The robot needs a shoe-like foot, the same for left and right, 24 a year. Its datum is the ankle axis, which runs crosswise. On the left side, an ankle unit's flat end is 33.2 mm from the middle, with four M4 threads on a 26 mm circle that take 6.3 mm of screw. The shin's cover, 60 mm wide and 62 deep, comes down to 16 mm above the axis, measured along the shin, which leans back 19° over the level foot. A rubber sole is glued on 50.3 mm below the axis. The floor is 62.3 mm below the axis; the sole is 12 mm thick on the left foot, which stands on it, and 3 mm on the right. The right foot lifts its toe by up to 22° and presses a piano pedal with up to 100 N, 190 mm ahead of the axis. Flat caps 66 mm across cover the ankle on both sides. It is seen closely, and painted.

The ankle unit and the shin's cover have to fit inside the foot, so it has a slot 66.5 mm wide and 40 mm in radius between two cheeks. The cover's corners are 35 mm from the axis, which leaves 5 mm as the toe lifts.

Each cheek is a disc 70 mm across and 12.8 thick, wide enough for the caps. Only the left one is screwed. Its M4 heads are sunk 7.1 mm deep and clamp 5.7 mm of nylon. A push of 100 N at 190 mm is about 365 N per screw, or 365 / (4 × 5.7) = 16 MPa in the nylon if clamping friction were lost.

The rest is a hollow shoe, 278 mm long, with a 3 mm wall and a solid heel and toe. Its underside is flat for the sole and rises behind the heel, so the heel doesn't strike the floor when the toe lifts. At 22° the rear edge of the right sole, 32 mm behind the axis, is the lowest point: 53.3 × cos 22° + 32 × sin 22° = 61.4 mm below the axis, which leaves 0.9 mm. Printed PA12 gives this closed form in one piece, and loose powder leaves through the ankle slot. The left side of the heel also has a 6 mm hole.

The model, in CadQuery:

```python
"""Foot. The origin is on the ankle axis, y; x points up, z to the toe, and the left side is at -y."""

import math
import cadquery as cq

LEG_PLATE = 9.53
FOOT_ROWS = [(-72, 12, 14, 11, -34), (-66, 25, 27, 20, -31), (-45, 35, 37, 22, -26), (0, 37, 40, 20, -24), (50, 34, 42, 20, -27), (110, 26, 45, 18, -35), (165, 21, 44, 16, -40), (195, 18, 33, 14, -41), (206, 9, 18, 8, -42)]
ANKLE_DISC = 66
HEEL_HOLE = (-30, -52, 6)
ANKLE_L = 38
ANKLE_CHEEK = 46
SOLE_Z = 50.3


def between(rows, s):
    """The row at distance s, on curves that pass through the given rows and never overshoot them."""
    rates = [[(v - u) / (b[0] - a[0]) for u, v in zip(a, b)] for a, b in zip(rows, rows[1:])]
    slopes = [rates[0], *([2 * p * q / (p + q) if p * q > 0 else 0 for p, q in zip(a, b)] for a, b in zip(rates, rates[1:])), rates[-1]]
    k = min(max(sum(r[0] <= s for r in rows) - 1, 0), len(rows) - 2)
    h = rows[k + 1][0] - rows[k][0]
    t = (s - rows[k][0]) / h
    return [(1 + 2 * t) * (1 - t) ** 2 * a + t * (1 - t) ** 2 * h * p + t * t * (3 - 2 * t) * b + t * t * (t - 1) * h * q for a, b, p, q in zip(rows[k], rows[k + 1], slopes[k], slopes[k + 1])]


def stations(rows, count):
    """Rows at even distances along the surface."""
    fine = [between(rows, rows[0][0] + (rows[-1][0] - rows[0][0]) * k / 2000) for k in range(2001)]
    run = [0]
    for a, b in zip(fine, fine[1:]):
        run.append(run[-1] + math.dist(a[:3], b[:3]))
    return [fine[sum(r <= run[-1] * k / (count - 1) + 1e-9 for r in run) - 1] for k in range(count)]


def blend(rows, wall=0.0, count=12):
    """A smooth solid along z through rounded rectangles. With wall: the room inside it."""
    wires = []
    for z, depth, width, corner, shift in stations(rows, count):
        ahead = between(rows, z + 0.1)
        dx, dy = (wall * math.hypot(1, (b - a) / 0.1) for a, b in ((depth, ahead[1]), (width, ahead[2])))
        depth, width = depth - dx, width - dy
        corner = min(corner - wall, depth - 0.2, width - 0.2)
        points = [(depth, width), (depth, -width), (-depth, -width), (-depth, width)]
        wire = cq.Wire.makePolygon([cq.Vector(x, y, 0) for x, y in points], close=True)
        wires.append(wire.fillet2D(corner, wire.Vertices()).moved(cq.Location(cq.Vector(shift, 0, z))))
    return cq.Workplane(obj=cq.Solid.makeLoft(wires))


ANKLE_FACE = ANKLE_L - LEG_PLATE / 2
HEEL = 32


def below_sole(wall):
    """The heel rises behind the sole, so that the toe can lift."""
    return (
        cq.Workplane("ZX", origin=(0, -60, 0))
        .polyline([(220, wall - SOLE_Z), (-HEEL, wall - SOLE_Z), (-HEEL - 60, wall - SOLE_Z + 20), (-HEEL - 60, -80), (220, -80)])
        .close()
        .extrude(120)
    )


ankle_room = (
    cq.Workplane("XZ", origin=(0, ANKLE_FACE, 0))
    .circle(40)
    .extrude(2 * ANKLE_FACE)
    .union(cq.Workplane("XY").box(40, 2 * ANKLE_FACE, 86).translate((20, 0, -5)))
)

foot = (
    blend(FOOT_ROWS, count=30)
    .cut(below_sole(0))
    .cut(ankle_room)
    .cut(blend(FOOT_ROWS[2:-1], 3, count=24).cut(below_sole(3)))
)

for y in (-ANKLE_FACE, ANKLE_CHEEK):
    foot = foot.union(cq.Workplane("XZ", origin=(0, y, 0)).circle((ANKLE_DISC + 4) / 2).extrude(ANKLE_CHEEK - ANKLE_FACE))

foot = foot.cut(cq.Workplane("XZ", origin=(HEEL_HOLE[0], -20, HEEL_HOLE[1])).circle(HEEL_HOLE[2] / 2).extrude(25))

# M4 screws, with counterbores in the left cheek
foot = (
    foot.copyWorkplane(cq.Workplane("XZ", origin=(0, -ANKLE_CHEEK, 0)))
    .polarArray(26 / 2, 45, 360, 4)
    .cboreHole(4.5, 7.5, ANKLE_CHEEK - ANKLE_FACE - 5.7, ANKLE_CHEEK - ANKLE_FACE)
)

result = foot
```
